Two M8 screws come through the foot of a hand truck's track rail from outside, and need something to screw into on the inner face, where a motor leaves no room for a spanner. Seen on that face, the second screw lies 24 mm forward of the first and 22 mm above it. Round each, a hollow dowel of 10.5 mm stands 2.5 mm out of the face. The motor is 80 mm thick, its axis runs square to the face about 56 mm from each screw, and its end stops 15.6 mm short of the face. The joint is shaken at every stair and must come apart for a belt change. One goes in each truck, 400 a year.

Loose nuts would need holding where no tool fits. A single plate with both threads can't turn, since each screw stops it turning about the other, so the fitter's tools stay outside. With both screws out it hangs loose on 2.5 mm of dowel, so a hand behind must hold it there until the first screw bites.

It is laser cut from 12.7 mm mild steel, which stays within the 15.6 mm. Sockets of 10.6 mm, 3 mm deep, clear the dowels and locate the plate while the screws are started. Below them some 9 mm of M8 thread remain, more than the screw's diameter, so repeated belt changes won't wear it out as they might in aluminium. But nothing in these plain threads keeps the screws from shaking loose on stairs, so both go in with medium-strength threadlocker, renewed at each belt change, which still lets them be undone with a hand key.

The outline is a slot 24 mm wide round both holes, about 57 mm long. Its long side passes the motor with nearly 2 mm to spare. The sockets are drilled and the holes tapped after cutting; tumbling and zinc plating finish it.

CAD program (CadQuery, mm):

```python
"""Nut plate. Takes the left rail's two foot screws, where the motor leaves no room for a spanner.
Both screws go in with medium-strength threadlocker, renewed at each belt change; a hand behind holds the plate until the first one bites.
The origin is on the rail's inner face, 14 forward of the first screw and 70 below it; X points forward, Y up along the rail, Z away from the rail."""

import math
import cadquery as cq

T_NUT = 12.7
DOWEL_SOCKET = (10.6, 3)
FOOT_BOLTS = [(-14, 70), (10, 92)]


def dowel_socket():
    """The drilled mouth of a tapped hole, which takes a dowel sleeve's spigot. It goes up from z = 0."""
    r, deep = DOWEL_SOCKET[0] / 2, DOWEL_SOCKET[1]
    return (
        cq.Workplane("XZ")
        .polyline([(0, 0), (r, 0), (r, deep), (0, deep + r * math.tan(math.radians(20)))])
        .close()
        .revolve(360, (0, 0), (0, 1))
    )


(x1, y1), (x2, y2) = FOOT_BOLTS

plate = (
    cq.Workplane("XY")
    .pushPoints([((x1 + x2) / 2, (y1 + y2) / 2)])
    .slot2D(math.dist(*FOOT_BOLTS) + 24, 24, math.degrees(math.atan2(y2 - y1, x2 - x1)))
    .pushPoints(FOOT_BOLTS)
    .circle(8 / 2)
    .extrude(T_NUT)
)
for x, y in FOOT_BOLTS:
    plate = plate.cut(dowel_socket().translate((x, y, 0)))

result = plate
```
